- Lower half of a 200 mm flying ball's cage; 10,000 a year, indoor use.
- Datum: ball centre, z toward this half's pole, joint at z = 0.
- Four arms at 0, 90, 180 and 270 degrees: 7.5 wide, reaching z = 1.5, tips at radius 94.4, M2 hole at 91.5. M2 lock nuts are 4 across flats.
- Upper half: sixteen 1.6 mm holes at radius 98.1, at 22.7, 38.8, 51.2 and 67.3 degrees in each quarter, for 1.4 x 8 tapping screws that enter 4 mm here. It has four tongues, 7 x 1.3 x 1.5 high, from radius 97.3, at -31 degrees from each arm, and matching pockets at +31.
- Light strip round radius 95, 1.3 thick with lamps, reaching z = 2.5; its light must pass outward.
- A hand swaps a 52 x 26 x 28 battery through the pole.
- A 3 m fall puts about 75 N into each arm's seat.

The part has to take knocks and pass light, so it is natural PP, injection moulded. All windows are cut along the pole axis with 0.6 degrees of draft, so the tool needs no slides. Long ribs are 3.2 mm wide and up to 2.8 mm deep, with rounded outer edges, and twenty of them reach the band. The pole ring leaves 83 mm for hand and battery.

The band is 4 mm high, and its 1.1 mm pilots run right through, so the screws can enter the full height. The strip lies behind the band's wall, in slots 1.8 wide and 2.7 deep in the screw tabs and lugs, with 0.2 mm to spare below it. Four wedge tongues and four pockets with 0.1 mm of play locate the other half before any screw goes in.

Each arm lies in a 7.9 mm slot in a 12 mm wide lug. The hexagonal pocket behind it is 3.91 across flats, so it grips the 4 mm nut while the screw turns.

CAD program (build123d, mm):

```python
"""Lower dome."""

import math
from functools import cache
from build123d import *

BALL_R = 100
POLE_Z = 90.5  # flat of the pole ring above the equator
POLE_R, RING_R = 41.5, 45.5  # pole ring, inside and outside
INNER_R, INNER_RISE = 97.2, 0.6  # the ribs are deepest at the band
BAND_H = 4
RIB_W, BAR_W = 3.2, 2.3  # long ribs and cross bars, seen along the pole axis
RIB_DRAFT, RIB_EDGE, RIB_FOOT = 0.6, 0.7, 3
RAIL_X, CROSS_Y = 16.5, 76.6  # two rails beside each arm, and the bar between them
FORK = 49  # where the diagonal rib forks, in x and y
FORK_X, FORK_Y, KNEE_Y = 40, 59, 71.5
ARCH_R, ARCH_W = 61.6, 30  # underside of the cross bar
HEAD_Z = 68.8  # underside of the fork
NOTCH_X, NOTCH_W, NOTCH_D = 7, 4, 0.8  # in the pole ring
BAND_SCREW_R, BAND_SCREW_ANGLES = 98.1, (22.7, 38.8, 51.2, 67.3)
BAND_PILOT = 1.1
TAB_R, TAB_W = 93.5, 5.5  # tabs that keep the light strip
SLOT_R, SLOT_W, SLOT_H = 94.6, 1.8, 2.7  # room for the strip with a lamp on it
TONGUE_ANGLE, TONGUE_R, TONGUE_L, TONGUE_T, TONGUE_H, TONGUE_LEAD, TONGUE_PLAY = 31, 97.3, 7, 1.3, 1.5, 0.55, 0.1  # they locate the domes on each other
LEAD_IN = 0.3
LUG_R, LUG_W, LUG_BOSS_D, LUG_BOSS_Z = 91.5, 12, 6.8, 5.6
LUG_NUT_Z = 4
LUG_PLAY, NUT_POCKET = 0.4, 3.91  # the pocket grips an ISO 10511 M2 nut, 4 across flats
FRAME_T = 3
ARM_W = 7.5
M2_CLEAR = 2.2
UP = (Align.CENTER, Align.CENTER, Align.MIN)


def slope(degrees):
    return math.tan(math.radians(degrees))


def level(z):
    return Plane.XY.offset(z)


def polar(r, degrees, z=0):
    return Vector(r, 0, z).rotate(Axis.Z, degrees)


def hang(sketch, depth, draft):
    """A body that reaches down from the sketch and narrows by the draft."""
    face = sketch.face()
    return [Solid.extrude_taper(face, Vector(0, 0, depth), draft).mirror(level(face.center().Z))]


def turned(points):
    """Body of revolution about z from (r, z) corners."""
    with BuildPart() as body:
        with BuildSketch(Plane.XZ):
            Polygon(*points, align=None)
        revolve(axis=Axis.Z)
    return body.part


def window(nodes):
    """The opening between ribs. A node is (x, y, width of the rib that follows, corner radius); the draft is made up for at each node's height."""
    flare = lambda z: (BALL_R - z) * slope(RIB_DRAFT)
    corners = []
    for a, b, c in zip(nodes[-1:] + nodes, nodes, nodes[1:] + nodes[:1]):
        n, m = (Vector(p[1] - q[1], q[0] - p[0]).normalized() for p, q in ((a, b), (b, c)))
        s, t = (p[2] / 2 - flare(math.sqrt(max(BALL_R**2 - b[0] ** 2 - b[1] ** 2, 0))) for p in (a, b))
        corners.append(Vector(b[0], b[1]) + Vector(s * m.Y - t * n.Y, t * n.X - s * m.X) / n.cross(m).Z)
    with BuildSketch(level(BALL_R)) as opening:
        Polygon(*corners, align=None)
        Circle(RING_R - flare(POLE_Z), mode=Mode.SUBTRACT)
        for point in [Vector(v) for v in opening.vertices()]:
            if radius := min(zip(corners, nodes), key=lambda pair: (pair[0] - point).length)[1][3]:
                fillet(opening.vertices().sort_by_distance(point)[0], radius)
    return hang(opening.sketch, BALL_R - BAND_H, RIB_DRAFT)


@cache
def windows():
    """The four kinds of opening; the first two lie over an arm."""
    cross, knee, fork, out = (RAIL_X, CROSS_Y), (FORK_X, KNEE_Y), (FORK, FORK), lambda p: (p[0] + 30, p[1] + 30)
    outlines = [
        [(-RAIL_X, 30, RIB_W, 3), (RAIL_X, 30, RIB_W, 3), (*cross, BAR_W, 3), (-RAIL_X, CROSS_Y, RIB_W, 3)],
        [(-RAIL_X, CROSS_Y, BAR_W, 6), (*cross, RIB_W, 6), (*out(cross), 0, 0), (-out(cross)[0], out(cross)[1], RIB_W, 0)],
        [(RAIL_X, 30, RIB_W, 2.5), (25, 25, RIB_W, 2.5), (*fork, BAR_W, 2.5), (FORK_X, FORK_Y, RIB_W, 5), (*knee, RIB_W, 5), (*out(knee), 0, 0), (*out(cross), RIB_W, 0), (*cross, RIB_W, 5)],
        [(*fork, RIB_W, 4), (*out(fork), 0, 0), (*out(knee), RIB_W, 0), (*knee, RIB_W, 3), (FORK_X, FORK_Y, BAR_W, 4)],
    ]
    return [window(nodes)[0] for nodes in outlines]


@cache
def lattice():
    """One eighth of a dome, between an arm and a diagonal."""
    with BuildPart() as eighth:
        with BuildSketch(Plane.XZ.rotated((0, 0, 45))):
            Circle(BALL_R)
            with Locations((0, INNER_RISE)):
                Circle(INNER_R, mode=Mode.SUBTRACT)
            Polygon((POLE_R + POLE_Z * slope(1), 0), (BALL_R + 1, 0), (BALL_R + 1, POLE_Z), (POLE_R, POLE_Z), align=None, mode=Mode.INTERSECT)
        revolve(axis=Axis.Z, revolution_arc=45)
        for opening in windows():
            add(opening, mode=Mode.SUBTRACT)
        inner = lambda e: e.center().X > 0.01 and e.center().Y - e.center().X > 0.01
        fillet(eighth.edges().filter_by(GeomType.LINE).filter_by_position(Axis.Z, BAND_H - 0.01, BAND_H + 0.01).filter_by(inner), RIB_FOOT)
        fillet([e for e in eighth.edges().filter_by(inner) if abs((e @ 0.5).length - BALL_R) < 0.01 and 1 < (e @ 0.5).Z < POLE_Z - 0.01], RIB_EDGE)
    return eighth.part


@cache
def arches():
    """What the core takes from under the cross bar and the fork, so that they are as slim as the ribs."""
    with BuildPart() as under:
        with BuildSketch(Plane.XZ.offset(-CROSS_Y)) as arch:
            Circle(ARCH_R)
            Polygon((-ARCH_W, 30), (ARCH_W, 30), (ARCH_W / 3, ARCH_R + 1), (-ARCH_W / 3, ARCH_R + 1), align=None, mode=Mode.INTERSECT)
            fillet(arch.vertices().group_by(Axis.Y)[-1], 8)
        extrude(amount=6, both=True)
        with BuildSketch(Plane.XZ.rotated((0, 0, -45)).offset(-FORK * math.sqrt(2) - 3)) as head:
            Polygon((-17, HEAD_Z - 10), (-2, HEAD_Z - 10), (-2, HEAD_Z), (-12, HEAD_Z - 0.6), align=None)
            fillet(head.vertices().sort_by(Axis.Y)[-2:], 4)
        extrude(amount=4, both=True)
    return under.part


def whole(eighth):
    quarter = eighth + eighth.mirror(Plane.YZ)
    return quarter.fuse(*[quarter.rotate(Axis.Z, a) for a in (90, 180, 270)]).clean()


BAND_ANGLES = [a + q for q in range(0, 360, 90) for a in BAND_SCREW_ANGLES]


def tongue(play=0):
    """A wedge on the inner half of the band's face; with play, the pocket that takes it."""
    with BuildPart() as key:
        for z, lead in ((0, 0), (TONGUE_H + 2 * play, TONGUE_LEAD)):
            with BuildSketch(level(z)):
                with Locations((TONGUE_R + TONGUE_T + play - lead, 0)):
                    Rectangle(TONGUE_T + 6 * play - 1.1 * lead, TONGUE_L + 2 * play - 2 * lead, align=(Align.MAX, Align.CENTER))
        loft()
    return key.part


@cache
def seats():
    """What is sunk into the band's face, each with a lead-in: room for the strip, the arms and the other dome's tongues."""
    inner, outer, side = SLOT_R, SLOT_R + SLOT_W, (ARM_W + LUG_PLAY) / 2
    with BuildPart() as arm:
        with BuildSketch(Plane.YZ.offset(LUG_R - 8)):
            flank = [(side + 2 * LEAD_IN, 0), (side, 2 * LEAD_IN), (side, FRAME_T / 2)]
            Polygon(*flank, *[(-y, z) for y, z in flank[::-1]], align=None)
        extrude(amount=inner + SLOT_W / 2 - LUG_R + 8)
    strip = turned([(inner - LEAD_IN, 0), (outer + LEAD_IN, 0), (outer, LEAD_IN), (outer, SLOT_H), (inner, SLOT_H), (inner, LEAD_IN)])
    return [strip, *[body.rotate(Axis.Z, a) for body in (arm.part, tongue(TONGUE_PLAY).rotate(Axis.Z, -TONGUE_ANGLE)) for a in range(0, 360, 90)]]


def pilot_mouths():
    r = BAND_PILOT / 2
    mouth = turned([(0, 0), (r + LEAD_IN, 0), (r, LEAD_IN), (0, LEAD_IN)])
    return [mouth.moved(Pos(polar(BAND_SCREW_R, a))) for a in BAND_ANGLES]


@cache
def dome():
    """What both domes share: ribs, band, tongues, strip tabs and the four lugs that clamp the arms."""
    ribs = whole(lattice() - arches())
    with BuildPart() as tab:
        with BuildSketch(Plane.YZ.offset(TAB_R)) as outline:
            Rectangle(TAB_W, BAND_H, align=(Align.CENTER, Align.MIN))
            fillet(outline.vertices().group_by(Axis.Y)[0], 1.5)
        extrude(amount=BAND_SCREW_R - TAB_R)
    with BuildPart() as lug:
        with BuildSketch():
            with Locations((LUG_R + 0.8, 0)):
                Rectangle(12, LUG_W)
            fillet(vertices().group_by(Axis.X)[0], 4)
        extrude(amount=BAND_H, taper=1)
        with Locations((LUG_R, 0, BAND_H)):
            Cylinder(LUG_BOSS_D / 2, LUG_BOSS_Z - BAND_H, align=UP)
        with Locations((LUG_R, 0)):
            Cylinder(M2_CLEAR / 2, 20, mode=Mode.SUBTRACT)
    with BuildPart() as half:
        add([tab.part.rotate(Axis.Z, a) for a in BAND_ANGLES] + [lug.part.rotate(Axis.Z, a) for a in range(0, 360, 90)])
        add(ribs)
        add(seats(), mode=Mode.SUBTRACT)
        with PolarLocations(0, 4, TONGUE_ANGLE):
            add(tongue().mirror(Plane.XY))
        with Locations(*[(s * NOTCH_X, 0, POLE_Z - NOTCH_D) for s in (1, -1)]):
            Box(NOTCH_W, 2 * RING_R + 4, 2, align=UP, mode=Mode.SUBTRACT)
    return half.part


with BuildPart() as pocket:
    for z, flare in ((LUG_NUT_Z, 0), (LUG_BOSS_Z - LEAD_IN, 0), (LUG_BOSS_Z, 0.2)):
        with BuildSketch(level(z)):
            RegularPolygon(NUT_POCKET / 2 + flare, 6, major_radius=False)
    loft(ruled=True)
with BuildPart() as lower:
    add(dome())
    with BuildSketch():
        with Locations(*[polar(BAND_SCREW_R, a) for a in BAND_ANGLES]):
            Circle(BAND_PILOT / 2)
    extrude(amount=BAND_H + 0.5, mode=Mode.SUBTRACT)
    add(pilot_mouths(), mode=Mode.SUBTRACT)
    with PolarLocations(LUG_R, 4):
        add(pocket.part, mode=Mode.SUBTRACT)

result = lower.part
```
